- Clamps two steel plates onto a gripper's aluminium body for good, and offers customers a thread on both sides.
- Datum: the body's middle plane. The body fills ±7.5 mm and the plates lie on it, out to ±9 mm.
- Hole through all three: 5.6 mm.
- Customers screw their guides in with M4 from either side, with at least 5 mm of engagement.
- Clamping must not damage those threads.
- Nothing may stand more than 0.5 mm above the plates.
- Dry, dusty air.
- 3,000 a year; two sit in each gripper.

A screw and nut would stand too high and fill the hole that the customer wants. A tubular rivet does both jobs: its ends are rolled over the plates, and its bore is tapped M4 from each side. I turn it from S235, which is soft enough to roll without cracking, and blacken it.

The shank is 5.5 mm, a loose fit in the 5.6 mm hole, and leaves 0.75 mm of wall outside the thread.

The first millimetre below each plate's face is bored plain to 4.1 mm. Only this plain mouth is rolled, so the thread behind it stays true. The thread then runs to 7 mm deep, which gives 6 mm of engagement.

The rolled heads are 6.6 mm wide and 0.4 mm high. They overlap the hole by 0.5 mm all round and stay under the height limit. Rounded mouths lead the screw in.

CAD program (OpenSCAD, mm):

```openscad
// Frame sleeve. Tubular rivet, tapped M4 from each end; its plain mouths are rolled over both plates, clear of the threads.

$fn = 96;

M4 = 4;
M4_CORE = 3.3;
FRAME_GAP = 15;
PLATE_T = 1.5;
SLEEVE_HOLE = 5.6;
SLEEVE_HEAD = 6.6;
SLEEVE_HEAD_H = 0.4;
SLEEVE_MOUTH = 4.1;
SLEEVE_MOUTH_DEPTH = 1;
SLEEVE_MOUTH_R = 0.6;
SLEEVE_RIM_R = 0.3;
SLEEVE_THREAD = 7;
LOOSE = 0.1;
FRAME_H = FRAME_GAP + 2 * PLATE_T;

face = FRAME_H / 2;
top = face + SLEEVE_HEAD_H;
shank = (SLEEVE_HOLE - LOOSE) / 2;
mouth = SLEEVE_MOUTH / 2;

// Points along an arc about centre c, from angle a to angle b.
function arc(c, r, a, b, steps = $fn / 4) =
    [for (i = [0 : steps]) let (t = a + (b - a) * i / steps) c + r * [cos(t), sin(t)]];

// The upper half of an outline, followed by its mirror image below z = 0.
function both_ends(points) =
    concat(points, [for (i = [len(points) - 1 : -1 : 0]) [points[i][0], -points[i][1]]]);

// The outline of the turned shape, as (radius, height) corners.
outline = concat(
    [
        [M4_CORE / 2, face - SLEEVE_THREAD],
        [M4 / 2, face - SLEEVE_THREAD],
        [M4 / 2, face - SLEEVE_MOUTH_DEPTH],
        [mouth, face - SLEEVE_MOUTH_DEPTH]
    ],
    arc([mouth + SLEEVE_MOUTH_R, top - SLEEVE_MOUTH_R], SLEEVE_MOUTH_R, 180, 90),
    arc([SLEEVE_HEAD / 2 - SLEEVE_RIM_R, top - SLEEVE_RIM_R], SLEEVE_RIM_R, 90, 0),
    [
        [SLEEVE_HEAD / 2, face],
        [shank, face]
    ]
);

module sleeve() {
    rotate_extrude()
        polygon(both_ends(outline));
}

sleeve();
```
